Design the thumb rocker that changes a motorcycle's headlamp between high and low beam. It swings 12 degrees each way on a 2 mm pin, 22 mm long, held in two cheeks whose outer faces are 17.4 mm apart. From the pin's middle, the window in the housing reaches 18.7 mm forward, 19.5 mm back and 12 mm to each side, narrowing to 18 mm at the rear, where its end slants from 19.5 mm back on the side away from the grip to 14 mm on the grip's side; its corners are rounded to 3.5 mm. The housing's top lies about 6 mm above the pin at the middle, and falls to about 4 mm at the window's front end and 1 to 2 mm at its rear end. Below, the rocker must move a slider 1.9 mm each way through a window in it, 7.1 to 11.2 mm under the pin; this window is 5.3 mm long at its foot, 7.0 mm at its top, and 6.1 mm wide. It also carries a 3 mm ball and a spring of 2.9 mm diameter, 7.5 mm long when fitted, which press on a ridged board 11.7 mm below the pin. The frame's ends, sloped at 12 degrees, stop it: they lie 5.1 mm below the pin at 9.5 mm from it, and 6.0 mm at 14 mm. A thumb may push with 100 N, 15 mm behind the pin. Sun and rain reach it; 200,000 are needed each year.

The rider sees and touches this piece, so it is moulded in glossy, UV-stabilised ABS, hollow from below with 1.5 mm walls, 1.1 mm on the ridge's steep flank. It follows the window's outline, 0.6 mm inside it at the lower edge; the sides lean in by 5 degrees, so the gap at the housing's outside is about 1 to 1.5 mm.

A finger, 5.4 mm thick near its tip, reaches 11.4 mm below the pin. Its last 0.9 mm tapers to 4.4 mm, so it clears the foot of the slider's window. At the slider's mid-height, about 9.1 mm down, 12 degrees move it 9.1 x sin 12° = 1.9 mm. The finger is bored for the ball, 3.15 mm at the floor and, with its draft, 3.35 mm at the mouth, where the ball sits. The bore's floor, 2 mm under the pin, seats the spring. One finger thus serves both the drive and the detent.

The skirt ends 3 mm below the pin, so it lands flat on the frame's sloping ends. A rib along the middle braces the finger and lands there too. The pin runs in 2.25 mm holes through the finger and both side walls.

On top, a raised front pad ends in a slanting ridge, with a hollow behind it, so the thumb can tell the two ends apart.

CAD program (FreeCAD, mm):

```python
"""Beam rocker."""

from math import radians, sin, tan
import FreeCAD as App
import Part
from FreeCAD import Vector

RIB_DRAFT = 0.6
REACH = 40
PIN_HOLE_D = 2.25
BALL_D = 3
WINDOW = [(-14.6, 4.9), (-16.1, 16), (-16.4, 26.6), (1, 28.8), (21.8, 23.8), (16.3, 6.2), (0, 5)]
WINDOW_R, WINDOW_GAP = 3.5, 0.6
ROCKER_AT = Vector(2.3, 16.9, 25.5)
ROCKER_WALL = 1.5
ROCKER_DRAFT = 5
RIDGE_SKEW = 0.14
ROCKER_TOP = [(-22, 6.8), (-6.6, 11.1), (-4.2, 8.7), (10, 7.8), (23, 5.8)]  # heights
SKIRT, FINGER_D, FINGER_L, FINGER_TIP, FINGER_SEAT = -3, 5.4, 11.4, 0.9, -2


def slope(angle):
    return tan(radians(angle))


def pillar(d, z0, z1, flare):
    """Round boss or hole, d across at z0, that widens by flare degrees toward z1."""
    length = abs(z1 - z0)
    return Part.makeCone(
        d / 2, d / 2 + length * slope(flare), length, Vector(0, 0, z0), Vector(0, 0, z1 - z0)
    )


def window_outline(inset):
    a, ab, b, bc, c, d, da = [Vector(x, y, 0) for x, y in WINDOW]
    outline = Part.Wire([
        Part.Arc(a, da, d).toShape(),
        Part.makeLine(d, c),
        Part.Arc(c, bc, b).toShape(),
        Part.Arc(b, ab, a).toShape(),
    ])
    # going in by the corner radius and back out rounds the corners
    core = outline.makeOffset2D(-WINDOW_R).Wires[0]
    return core.makeOffset2D(WINDOW_R - inset).Wires[0]


def rocker_cap(inset=0):
    """The raised front pad ends in a slanting ridge, behind which the thumb's hollow runs down to the rear."""
    height = 15
    sections = [
        window_outline(WINDOW_GAP + inset + z * slope(ROCKER_DRAFT)).translated(
            Vector(-ROCKER_AT.x, -ROCKER_AT.y, SKIRT + z)
        )
        for z in (0, height)
    ]
    cap = Part.makeLoft(sections, True, True)

    # the space above the top, swept along the ridge
    start = Vector(-14 * RIDGE_SKEW, 14, -inset)
    corners = ROCKER_TOP + [(ROCKER_TOP[-1][0], 16), (ROCKER_TOP[0][0], 16)]
    points = [start + Vector(x, 0, z) for x, z in corners]
    edges = []
    last = points[0]
    for i, radius in enumerate([1.5, 3, 40], 1):
        corner = points[i]
        back = (points[i - 1] - corner).normalize()
        ahead = (points[i + 1] - corner).normalize()
        half = back.getAngle(ahead) / 2
        arc_start = corner + back * (radius / tan(half))
        arc_mid = corner + (back + ahead).normalize() * (radius / sin(half) - radius)
        arc_end = corner + ahead * (radius / tan(half))
        edges.append(Part.makeLine(last, arc_start))
        edges.append(Part.Arc(arc_start, arc_mid, arc_end).toShape())
        last = arc_end
    edges += Part.makePolygon([last] + points[4:] + [points[0]]).Edges
    above = Part.Face(Part.Wire(edges))
    return cap.cut(above.extrude(Vector(28 * RIDGE_SKEW, -28, 0)))


# round the rim between the sides and the top
rocker = rocker_cap()
rim = [
    edge
    for face in rocker.Faces
    if face.BoundBox.ZMin < 0
    for edge in face.Edges
    if edge.BoundBox.ZMin > 0
]
rocker = rocker.makeFillet(1.2, rim)

# the hollow, less a rib that braces the finger and lands on the stops
rib_foot = 0.6 * ROCKER_WALL / 2
rib_head = rib_foot + 14 * slope(RIB_DRAFT)
rib = Part.Face(Part.makePolygon([
    Vector(-REACH, -rib_foot, SKIRT),
    Vector(-REACH, rib_foot, SKIRT),
    Vector(-REACH, rib_head, SKIRT + 14),
    Vector(-REACH, -rib_head, SKIRT + 14),
    Vector(-REACH, -rib_foot, SKIRT),
])).extrude(Vector(2 * REACH, 0, 0))
rocker = rocker.cut(rocker_cap(ROCKER_WALL).cut(rib))

# finger, with the detent's bore
rocker = (
    rocker.fuse(pillar(FINGER_D, FINGER_TIP - FINGER_L, 7.5, RIB_DRAFT))
    .fuse(pillar(FINGER_D, FINGER_TIP - FINGER_L, -FINGER_L, -30))
    .cut(pillar(BALL_D + 0.15, FINGER_SEAT, -FINGER_L, RIB_DRAFT))
)


def slot_outline(r, z):
    x = (3 - 1.4) / 2
    return Part.Wire([
        Part.makeLine(Vector(-x, -r, z), Vector(x, -r, z)),
        Part.Arc(Vector(x, -r, z), Vector(x + r, 0, z), Vector(x, r, z)).toShape(),
        Part.makeLine(Vector(x, r, z), Vector(-x, r, z)),
        Part.Arc(Vector(-x, r, z), Vector(-x - r, 0, z), Vector(-x, -r, z)).toShape(),
    ])


slot = Part.makeLoft(
    [
        slot_outline(1.4 / 2, FINGER_SEAT),
        slot_outline(1.4 / 2 - 8.5 * slope(RIB_DRAFT), FINGER_SEAT + 8.5),
    ],
    True,
    True,
)
pin_hole = Part.makeCylinder(PIN_HOLE_D / 2, 2 * REACH, Vector(0, -REACH, 0), Vector(0, 1, 0))

result = rocker.cut(slot).cut(pin_hole).removeSplitter()
Part.show(result)
```
